- Latches one folded, sprung rotor pod of a drone.
- Datum: body's middle, front left corner (x positive, y negative), z from the shell's underside, mm.
- Pod's ledge: top at z 4.4, edge from (16.1, −35.0) to (18.4, −35.7), lifting with 0.26 N. Hold it by 0.5. When the pod is pushed down, its ledge must drive the bolt back.
- Way: beds at z 4.35; side walls leave x 15.75 to 18.45. A fixed bridge crosses at y −32.6 to −33.6, underside z 6.65, and must stop the bolt's outward travel.
- Return spring: 2.4 across, 0.2 N, centred on x 17.1, z 5.6, pushing toward −y at y −28.7.
- Release: a finger 0.9 wide, y −29.55 to −30.45, z 6.6 to 7.5, moves 1.25 toward y 0. The bolt must also go back by 1.25 while the finger stays.
- 100,000 a year; dry running.

The load is tiny, 0.26 N, so sliding and travel decide the shape. It is a bar 2.4 mm wide, moulded in acetal, which runs dry on the beds. Its top at z 6.5 leaves 0.2 mm of play in all under the bridge.

Two studs stand on it. The first, at the tail, gives the spring a full-height face and the finger something to pull. The second stops against the bridge and sets the reach. Between them a notch 2.25 mm long holds the 0.9 mm finger, so the bolt can go back 1.3 mm while the finger stays.

The nose is cut parallel to the ledge's slanting edge, 0.5 mm beyond it, so that the hold is equal across its width. Its underside is flat and holds the pod. Above a 0.3 mm land the nose slopes back at 60°, and a ledge coming down pushes the bolt aside.

CAD program (CadQuery, mm):

```python
"""Bolt B."""

import math
import cadquery as cq

HINGE_X = 27
HINGE_Y = 44
SKEW = 18.5
GATE_U = (-14.1, -9.9)
REST_GAP = 0.05
BOLT_X, BOLT_TAIL, BOLT_TOP, STUD_L, STUD_TOP, NOTCH_Z = (15.9, 18.3), 28.7, 6.5, 0.8, 7.4, 6.3
HOOK_V, HOOK_Z, HOOK_LAND, HOOK_SLOPE = -4.6, 4.4, 0.3, 60
KEEPER_Y = (32.6, 33.6)


def tan(degrees):
    return math.tan(math.radians(degrees))


def polar(r, degrees):
    return r * math.cos(math.radians(degrees)), r * math.sin(math.radians(degrees))


def plan(u, v):
    """A cradle's point in the body's plan."""
    c, s = polar(1, SKEW)
    return HINGE_X + u * c - v * s, HINGE_Y + u * s + v * c


def crossing(x, v):
    """The point of the plan where a cradle's line v crosses x."""
    c, s = polar(1, SKEW)
    return plan((x - HINGE_X + v * s) / c, v)


def along_x(points, x0, x1):
    """A (y, z) profile from x0 to x1."""
    return cq.Workplane("YZ", origin=(x0, 0, 0)).polyline(points).close().extrude(x1 - x0)


def make_bolt_a():
    """The latch of one pod, in the body's plan at the rear left. Its first stud takes spring and slider, its second stops on the keeper"""
    stop, front, land = KEEPER_Y[0] - REST_GAP, crossing(BOLT_X[1], HOOK_V)[1] + 0.5, HOOK_Z + HOOK_LAND
    stud = lambda y, before, after: [(y, before), (y, STUD_TOP), (y + STUD_L, STUD_TOP), (y + STUD_L, after)]
    bevel = [(HOOK_V, HOOK_Z - 1), (HOOK_V + 3, HOOK_Z - 1), (HOOK_V + 3, STUD_TOP), (HOOK_V - (STUD_TOP - land) / tan(HOOK_SLOPE), STUD_TOP), (HOOK_V, land)]
    bolt = along_x([*stud(BOLT_TAIL, HOOK_Z, NOTCH_Z), *stud(stop - STUD_L, NOTCH_Z, BOLT_TOP), (front, BOLT_TOP), (front, HOOK_Z)], *BOLT_X)
    cutter = (
        along_x(bevel, GATE_U[0] - 1, GATE_U[1] + 1)
        .rotate((0, 0, 0), (0, 0, 1), SKEW)
        .translate((HINGE_X, HINGE_Y, 0))
    )
    return bolt.cut(cutter)  # a closing pod pushes it back


result = make_bolt_a().mirror("XZ")
```
